In a camera head, each of two worm shafts pushes up to 220 N along its axis into a 625 ball bearing (5 x 16 x 5), and this piece holds the bearing's outer ring against its shoulder. The bearing lies in a 16 mm bore with its outer face 8 mm below the housing's surface; above it the bore has an M18 x 1 thread, 8.5 mm deep from the surface. The shaft's end, with an M4 lock nut 8.1 mm over its corners, turns with the worm and stands 5.7 mm out of the bearing. Nothing may project from the housing, grease must stay in, and 100 are needed a year.

The plug must press on a ring that stands still while a nut spins inside it. I turn it from S235 as a closed threaded cap, 8 mm long, so that it ends flush with the housing.

Its nose is 15.5 mm across, just under the bearing's 16. Only a rim from 13 to 15.5 mm touches, which is on the outer ring. Behind the rim a pocket of 10 mm diameter and 6.5 mm depth clears the nut by about 1 mm all round and the shaft's tip by 0.8. The 1.5 mm left at the end closes the grease in.

The M18 x 1 thread takes 220 N easily. Its fine pitch matters more for setting the bearing without play. Medium thread lock then keeps the plug from working loose, and seals the thread against grease.

A hexagon would stand out of the housing, so two 2 mm holes, 3 deep on a 13.4 circle, take a pin spanner. They fit between pocket and thread with about 0.7 mm of wall on each side.

The part in FreeCAD (millimetres):

```python
"""Bearing plug. Its nose lies on the bearing at z = 0, and its outer end is flush with the housing's surface at z = 8."""

import math
import FreeCAD as App
import Part
from FreeCAD import Vector


def ring(d, count, start=0):
    return [(d / 2 * math.cos(a), d / 2 * math.sin(a)) for a in (math.radians(start + 360 * k / count) for k in range(count))]


PLUG_L = 8


def holes(shape, d, start, end, spots=((0, 0),)):
    return shape.cut([Part.makeCylinder(d / 2, end - start, Vector(x, y, start)) for x, y in spots])


def turned(profile):
    """Revolves the corners (radius, z) about z."""
    points = [Vector(r, 0, z) for r, z in profile]
    face = Part.Face(Part.makePolygon(points + points[:1]))
    return face.revolve(Vector(0, 0, 0), Vector(0, 0, 1), 360)


part = turned([(6.5, 0), (7.75, 0), (7.75, 1.5), (8.4, 1.5), (9, 2.1), (9, PLUG_L), (0, PLUG_L), (0, 6.5), (5, 6.5), (5, 0.5), (6.5, 0.5)])
part = holes(part, 2, PLUG_L - 3, PLUG_L, ring(13.4, 2))  # for a pin spanner

result = part
Part.show(result)
```
